- Closes the lower side of a welder's column, between the belt drive inside and the arc outside.
- Opening in the frame: 700 wide, 249 high, standing on the table. Datum: its lower front corner.
- The work spindle's axis passes 210 behind the datum and 109 up.
- The headstock's end plate passes through the wall. It is 150 wide, centred on the axis, and reaches from near the table to 46 above the axis.
- Behind that plate is a round housing, 110 across, whose face ends only 0.8 behind the wall.
- The headstock can carry welding current: keep at least 3 mm of air to it everywhere.
- It is shimmed and set true when fitted, and may then sit 1 mm off its drawn place, up, down or sideways.
- No load but spatter and knocks. 60 a year.

A plain sheet does the closing; the care goes into the cut-out. I use 1.2 mm DC01, laser cut to 699 × 248. An odd outline then needs no tool. A sheet exactly as large as the 700 × 249 opening would have no play, and a welded frame won't reliably let it in, so each outer edge stands back 0.5 mm. The stitch welds to the posts bridge that gap.

The headstock is live, so the edge keeps 6 mm from it. Round the end plate that makes a notch 162 wide, open at the table and reaching 161 up.

The housing is the less obvious neighbour. Its radius of 55 rises 9 above the plate, and its face is only 0.8 from the sheet. A straight notch would leave metal right in front of it. An arc of radius 61 about the spindle's axis takes that away and tops out 170 up, so 78.5 mm of sheet still joins the two sides.

A gap of 4 mm would be too small. The sheet can sit 0.5 mm off and the headstock 1 mm. With both off sideways and in height, that is 2.1 mm on the slant, and 4 mm would shrink to 1.9 mm of air where 3 are needed. From 6 mm, 3.9 mm of air is left.

The model, in OpenSCAD:

```openscad
/*
Spindle wall, drawn flat about the middle of its opening: x runs to the rear, y up, z outward.

The brief's datum lies at x = -350, y = -124.5. AXIS_Y counts from the machine's front, 50 before the datum; AXIS_Z, FRAME_Z, TABLE_Z, MID_RAIL_Z and LOWER_MID count from the floor, HEADSTOCK_TOP from the axis.
*/

$fn = 180;

DEPTH = 800;
TUBE = 50;
FRAME_Z = 895;
TABLE_T = 6;
MID_RAIL_Z = 1175;
PANEL_T = 1.2;
EDGE_PLAY = 0.5;  // at each outer edge, so that the sheet enters the welded frame
HALF = TUBE / 2;
TABLE_Z = FRAME_Z + TABLE_T;
SPAN_Y = DEPTH - 2 * TUBE;
LOWER_H = MID_RAIL_Z - HALF - TABLE_Z;
LOWER_MID = TABLE_Z + LOWER_H / 2;
AXIS_Y = 260;
AXIS_Z = 1010;
HEADSTOCK_W = 150;
HEADSTOCK_TOP = 46;
AIR_GAP = 6;  // sheet and headstock, both off their places, take up to 2.1 of it
HOUSING_D = 110;

module headstock_opening() {
    w = HEADSTOCK_W + 2 * AIR_GAP;
    top = HEADSTOCK_TOP + AIR_GAP;

    translate([-w / 2, top - LOWER_H])
        square([w, LOWER_H]);
    circle(r = HOUSING_D / 2 + AIR_GAP);  // the housing stands higher than its plate
}

linear_extrude(height = PANEL_T)
    difference() {
        square([SPAN_Y - 2 * EDGE_PLAY, LOWER_H - 2 * EDGE_PLAY], center = true);
        translate([AXIS_Y - DEPTH / 2, AXIS_Z - LOWER_MID])
            headstock_opening();
    }
```
